Eight pivots in a mower's deck lift each need a bearing between a swinging steel crank and a fixed M12 bolt. That makes 3,200 a year.

- The crank is 6 mm thick with an 18 mm hole; its narrowest end is 32 mm wide.
- On one side is a fixed steel face with a 13 mm bolt hole. On the other is a nut or bolt head, 18 mm across flats.
- The bolt is tightened with 30 N m, about 12.5 kN, and the crank must still swing freely.
- The crank must be kept from sliding off sideways, with little end play.
- Load up to 2 kN across the bolt; slow swings of 39 degrees.
- Wet clippings, dust and long idle winters.

The bolt must be tight while the crank stays loose, so the bush is clamped and the crank turns on it. The barrel is 6.6 mm long for a 6 mm crank, which leaves 0.3 mm on each side however hard the bolt is pulled.

Phosphor bronze carries the clamping and runs against steel without rusting to it. At the barrel's end, 12.5 kN on about 96 mm² is 130 MPa. The pivot load is light: 2,000 N over 17.85 x 6 mm is 19 MPa.

A flange of 28 x 3 mm overlaps the hole by 5 mm all round, keeps the crank on, and stays within its 32 mm end. The barrel is 17.85 mm across, 0.15 under the hole, and the bore is 12.2 mm. A 0.4 mm chamfer leads it in.

It is turned and reamed from bar at one chucking, so bore and barrel are concentric; then it is faced.

CAD program (FreeCAD, mm):

```python
"""Pivot bush."""

import FreeCAD as App
import Part
from FreeCAD import Vector

PLAY = 0.3
CRANK_T = 6
BUSH_D, BUSH_BORE, BUSH_FLANGE_D, BUSH_FLANGE_T, BUSH_PLAY, BUSH_EDGE = 18, 12.2, 28, 3, 0.15, 0.4
BUSH_L = CRANK_T + 2 * PLAY


def turned(*corners):
    """A solid of revolution about z, from corners (radius, z)."""
    points = [Vector(r, 0, z) for r, z in corners]
    face = Part.Face(Part.makePolygon(points + points[:1]))
    return face.revolve(Vector(0, 0, 0), Vector(0, 0, 1), 360)


barrel, bore, top = (BUSH_D - BUSH_PLAY) / 2, BUSH_BORE / 2, BUSH_L + BUSH_FLANGE_T

result = turned((bore, 0), (barrel - BUSH_EDGE, 0), (barrel, BUSH_EDGE), (barrel, BUSH_L), (BUSH_FLANGE_D / 2, BUSH_L), (BUSH_FLANGE_D / 2, top), (bore, top))
Part.show(result)
```
